- Horizontal duct of an exhaust gas burner. It draws in 118 to 260 L/s of room air, takes in burnt gas from a riser and passes the mixture to the plant's duct at up to 200 °C, with steam and silica dust.
- A switch that trips below 120 Pa of velocity head proves the flow.
- Datum: x = 0 under the riser, positive to the outlet.
- Ends: mouth flange, bore 102.3 mm, at x −140; outlet flange, bore 102 mm, at x 588.
- Riser on top: 114.3 mm outside, bore 102.3 mm. Its scoop, 87 mm wide at the tip, dips to 31 mm above the pipe's axis at x −22.
- A 45° baffle in the bore starts at x 53.
- Probe bosses with 15.5 mm spigots: on top at x 420 and 505; at x −114, seen towards the outlet, 45° right and 75° left of the top.
- Fixed foot at x −63, sliding saddle and U-bolt at x 438 to 460, panel ring at x 565; all fit 114.3 mm.
- 100 a year.

The pipe must join two flanges of about 102 mm bore and still give a velocity head that the switch can read. Standard 4 in pipe does both at its nominal size: 114.3 mm outside with a 6 mm wall leaves 102.3 mm.

- Least speed: 0.118 / 0.00822 m² = 14.4 m/s.
- Velocity head: 0.6 × 14.4² = 124 Pa, only 4 Pa above the 120 Pa trip.
- Pipe may come with its wall 12.5% thin. The bore is then 103.8 mm and the head 117 Pa, and the switch trips at the least draught. So I measure the bore before sawing and use no pipe over 102.8 mm, which still gives 121 Pa.

I saw it to 728 mm from 316L, which welds well and resists wet exhaust. The rest is holes, so no forming is needed.

The branch opening is 100 mm across. That is 1.15 mm inside the riser's bore all round, so the riser stands on sound pipe. The scoop's 87 mm tip passes, since the opening is still 90 mm wide there, and the opening ends 3 mm short of the baffle.

Four 16 mm holes take the bosses' spigots with 0.25 mm all round. They are drilled in a jig.

From the foot to its far end the pipe grows 651 × 16 × 10⁻⁶ × 180 = 1.9 mm, so its outside stays plain where the saddle lets it slide.

CAD program (build123d, mm):

```python
"""Main pipe. Along x, with its origin under the riser."""

from build123d import *

PIPE_D, PIPE_WALL = 114.3, 6
BORE_R = PIPE_D / 2 - PIPE_WALL
RISER_X = -160
MOUTH_X = -305
OUTLET_X = 450
ISO_LONG = 22
OPENING_D = 100
MOUTH_T = 5
SENSOR_HOLE = 16
TAP_X, TAP_ANGLES, LIMIT_X, EXHAUST_PROBE_X = -274, (45, -75), 260, 345
X = Vector(1, 0, 0)
Z = Vector(0, 0, 1)
UP = (Align.CENTER, Align.CENTER, Align.MIN)
CUT = Mode.SUBTRACT


def at(origin, z_dir=Z, x_dir=None):
    """The place whose own z points along z_dir; unless x_dir says otherwise, its own y is upright."""
    level = Z.cross(z_dir)
    return Plane(origin, x_dir or (level if level.length > 1e-6 else X), z_dir).location


PIPE_BOSSES = [(TAP_X, lean) for lean in TAP_ANGLES] + [(LIMIT_X, 0), (EXHAUST_PROBE_X, 0)]


def rod(d, start, end, plane=Plane.XY, mode=Mode.ADD):
    """A cylinder along the plane's normal."""
    with Locations(plane.offset(min(start, end))):
        Cylinder(d / 2, abs(end - start), align=UP, mode=mode)


def bore(d, start, end, plane=Plane.XY):
    rod(d, start, end, plane, CUT)


def face(origin, z_dir, x_dir=None):
    return Plane(at(origin, z_dir, x_dir))


with BuildPart() as pipe:
    rod(PIPE_D, MOUTH_X + MOUTH_T - RISER_X, OUTLET_X - ISO_LONG - RISER_X, Plane.YZ)
    bore(2 * BORE_R, MOUTH_X + MOUTH_T - RISER_X, OUTLET_X - ISO_LONG - RISER_X, Plane.YZ)
    bore(OPENING_D, 0, PIPE_D)
    for x, lean in PIPE_BOSSES:
        bore(SENSOR_HOLE, 0, PIPE_D, face((x - RISER_X, 0, 0), Z.rotate(Axis.X, lean), X))

result = pipe.part
```
